We need a carrier for three 320 V units under the frame of a delivery vehicle. It must come down with all three aboard for service.

Datum: x = 0 midway between the frame's bolt points, y = 0 on the centre line, z = 0 on the rails' undersides.
- Rails: flat undersides from y = 320 to 380 on both sides, with M10 threads at x = ±440, y = ±350.
- Charger, 9 kg, 100 mm tall: centre (280, -140), M5 threads in its feet on 314 x 224 mm.
- Distributor, 7 kg, 120 mm tall: centre (-220, -100), feet on 334 x 244 mm.
- Converter, 3 kg, 70 mm tall: centre (280, 140), feet on 234 x 144 mm.

Cables cross above z = 0, so the units stay below it. The service plug of the battery underneath reaches z = -185. Length is limited to 1,100 mm. Allow three times the weight for bumps, and road spray. 50 a year.

The units hang between the rails and leave downward, so the shape is a hat section: a floor, two walls and two flanges turned out under the rails.

The floor's top lies 128 mm below the rails. The tallest unit is 120 mm, which leaves 8 mm under the cables. The underside, at 130.5 mm, stays well clear of the battery's plug. Outside width is 640 mm, so the walls drop just inside the rails, and the 46 mm flanges reach past the bolt line.

It is 2.5 mm mild steel, laser cut with all its holes and folded four times, then powder coated against spray. At 50 a year that needs no tool. The tray itself weighs 18.5 kg, so the load is (19 + 18.5) kg x 9.81 x 3 = 1,100 N, still small for walls 128 mm deep, so four bolts near the ends suffice in 960 mm of length.

Holes of 12 mm for M10 and 6 mm for M5 take up folding and welding scatter. The unit screws enter from below.

The part in build123d (millimetres):

```python
"""Power tray."""

from build123d import *

SIDES = (-1, 1)  # right, left
Z = Vector(0, 0, 1)


def outline(points, holes=()):
    """A flat face through (x, y) or (x, y, corner radius) points, less round holes (x, y, d)."""
    with BuildSketch() as sketch:
        with BuildLine():
            Polyline([p[:2] for p in points], close=True)
        make_face()
        for x, y, r in (p for p in points if len(p) > 2 and p[2]):
            fillet(sketch.vertices().sort_by_distance((x, y, 0))[0], r)
        for x, y, d in holes:
            with Locations((x, y)):
                Circle(d / 2, mode=Mode.SUBTRACT)
    face = sketch.sketch.face()
    return face if face.normal_at().Z > 0 else -face


def folded(points, t, r=None):
    """The section of a bent sheet, whose metal lies to the left of the line through these points."""
    points, r = [Vector(*p) for p in points], r or t
    ways = [(b - a).normalized() for a, b in zip(points, points[1:])]
    near, far = [], []
    for p, a, b in zip(points, [ways[0], *ways], [*ways, ways[-1]]):
        turn, q = round(a.cross(b).Z, 6), p + Z.cross(a + b) * (t / (1 + a.dot(b)))
        near.append((p.X, p.Y, turn and r + t * (turn > 0)))
        far.append((q.X, q.Y, turn and r + t * (turn < 0)))
    return outline(near + far[::-1])


def grid(dx, dy):
    return [(i * dx / 2, j * dy / 2) for i in SIDES for j in SIDES]


CLINCH = {5: (6.4, 8.7, 2), 6: (8.7, 11, 4)}  # self-clinching nuts: shank, body, height
CLINCH_5 = CLINCH[5][0]
RAIL_Y = 380
RAIL_Z = 598
RAIL_W = 60
TRAY_T = 2.5
SHELF_Z, HANGER_IN = 470, 40  # the equipment trays hang under the rails, each on four bolts near its ends
TRAYS = {"power tray": (-1405, 960), "front tray": (460, 560)}  # middle, length
RACK_Y = 350


def tray_bolts(name):
    middle, length = TRAYS[name]
    return [(middle + x, y) for x, y in grid(length - 2 * HANGER_IN, 2 * RACK_Y)]


def hat(half, depth, flange, t, length, holes):
    """A tray with two flanges turned outward; z = 0 is the top of its floor."""
    section = [(-half - flange, depth - t), (-half, depth - t), (-half, -t), (half, -t), (half, depth - t), (half + flange, depth - t)]
    with BuildPart() as part:
        extrude(Plane.YZ * folded(section, t), amount=length / 2, both=True)
        for x, y, d in holes:
            with Locations((x, y)):
                Cylinder(d / 2, 1000, mode=Mode.SUBTRACT)
    return part.part


CASES = {
    "Charger": ("power tray", (280, -140), (300, 240, 100), 9, 6),
    "Power distributor": ("power tray", (-220, -100), (320, 260, 120), 0, 9),
    "Converter": ("power tray", (280, 140), (220, 160, 70), 7, 4),
    "Brake booster": ("front tray", (-195, 0), (130, 230, 150), 0, 9),
    "Parking brake unit": ("front tray", (190, -20), (120, 140, 50), 0, 6),
    "Backup battery": ("front tray", (150, 200), (180, 130, 170), 0, 3),
    "Coolant pump": ("front tray", (200, -200), (100, 110, 90), 0, 3),
    "Horn": ("front tray", (-140, -220), (80, 80, 50), 0, 1),
    "Coolant tank": ("tank shelf", (-70, -615), (120, 130, 120), 0, 2),
    "Brake fluid tank": ("tank shelf", (110, -635), (60, 80, 100), 0, 1),
    "Driving computer": ("lower shelf", (0, -190), (260, 240, 90), 12, 3),
    "Fuse box": ("lower shelf", (-40, -490), (160, 180, 100), 0, 26),
    "Vehicle controller": ("middle shelf", (-20, -490), (200, 180, 80), 6, 17),
    "Safety relay": ("middle shelf", (-60, -70), (120, 100, 80), 0, 7),
    "Ethernet switch": ("middle shelf", (-40, -220), (160, 160, 60), 5, 12),
    "Router": ("upper shelf", (-40, -250), (160, 90, 45), 5, 3),
    "Roadside radio": ("upper shelf", (-40, -130), (160, 90, 45), 5, 3),
    "Navigation unit": ("upper shelf", (-40, -490), (160, 110, 55), 0, 4),
    "Terminal computer": ("screen carrier", (190, 0), (130, 180, 45), 8, 6),
}
WALLS = ("screen carrier",)  # what hangs here has ears, screwed to clinch nuts; the rest has tapped feet, screwed from below


def case_screws(name):
    length, width, _ = CASES[name][2]
    return grid(length + 14, width - 16)


def case_holes(carrier):
    return [(x + dx, y + dy, CLINCH_5 if carrier in WALLS else 6) for name, (on, (x, y), *_) in CASES.items() if on == carrier for dx, dy in case_screws(name)]


name = "power tray"

middle, length = TRAYS[name]

result = hat(RAIL_Y - RAIL_W, RAIL_Z - SHELF_Z, 46, TRAY_T, length, case_holes(name) + [(x - middle, y, 12) for x, y in tray_bolts(name)])
```
